- End seat for the coil spring that forms a toy robot's neck. One sits under the spring and one, upside down, above it.
- The body's top face and the underside of the head's floor are 18.5 mm apart. Both are flat steel with a 4.2 mm hole on the neck's axis.
- The spring is 8.7 mm outside, of 1.0 mm wire, and works at a length of 11.5 mm, where it presses with 22 N.
- An M4 screw runs up the axis through everything.
- The spring must stay centred and not rub on the screw while the head is turned or knocked. A push on the head can raise the force to 30 N.
- The flat on the body is 10 mm wide.
- It is in plain view. 100,000 a year, indoors.

Two seats share the 7 mm that the spring leaves free, so each collar is 3.5 mm high under the coil. It is 8.8 mm across at the base, within the 10 mm flat, and 8.7 mm at the seat, as wide as the spring.

A spigot, 6.1 mm across and 1.2 mm high, centres the coil. The spring is 6.7 mm inside, so there is 0.3 mm all round: it drops on by hand and stays well away from the M4 screw. The spigot's tip has a 0.3 mm chamfer to find the coil. Its root has a 0.4 mm radius, which fits under the round of the wire.

The load is small, 22 to 30 N, so ABS is enough, and it can be red throughout. Injection moulding gives spigot, seat and bore in one shot. Outer faces taper by 1° towards the spigot. The bore opens from 4.2 mm at the spigot to about 4.4 mm at the base, and the piece stays on the core's pin.

The model, in FreeCAD:

```python
"""Neck collar."""

import math
import FreeCAD as App
import Part
from FreeCAD import Vector

HOLE = 4.2  # clearance for M4
COLLAR_D, COLLAR_H = 8.8, 3.5
SPIGOT_D, SPIGOT_H, SPIGOT_ROOT = 6.1, 1.2, 0.4
DRAFT = 1
LEAD_IN = 0.3


def tan(angle):
    return math.tan(math.radians(angle))


# The spigot centres the spring's end coil
top, rim, spigot = COLLAR_H + SPIGOT_H, COLLAR_D / 2 - COLLAR_H * tan(DRAFT), SPIGOT_D / 2
tip = spigot - SPIGOT_H * tan(DRAFT)
wall = Vector(-math.sin(math.radians(DRAFT)), 0, math.cos(math.radians(DRAFT)))  # up the spigot

# Root fillet, tangent to the shoulder and the drafted spigot
setback = SPIGOT_ROOT * tan((90 - DRAFT) / 2)
middle = math.radians((90 + DRAFT) / 2)
root_start = Vector(spigot + setback, 0, COLLAR_H)
root_middle = Vector(spigot + setback - SPIGOT_ROOT * math.cos(middle), 0,
                     COLLAR_H + SPIGOT_ROOT - SPIGOT_ROOT * math.sin(middle))
root_end = Vector(spigot, 0, COLLAR_H) + wall * setback
root = Part.Arc(root_start, root_middle, root_end).toShape()

outline = Part.makePolygon([
    root_end,
    Vector(tip, 0, top) - wall * LEAD_IN,
    Vector(tip - LEAD_IN, 0, top),
    Vector(HOLE / 2, 0, top),
    Vector(HOLE / 2 + top * tan(DRAFT), 0, 0),
    Vector(COLLAR_D / 2, 0, 0),
    Vector(rim, 0, COLLAR_H),
    root_start,
])
section = Part.Face(Part.Wire(outline.Edges + [root]))
collar = section.revolve(Vector(0, 0, 0), Vector(0, 0, 1), 360)

result = collar
Part.show(result)
```
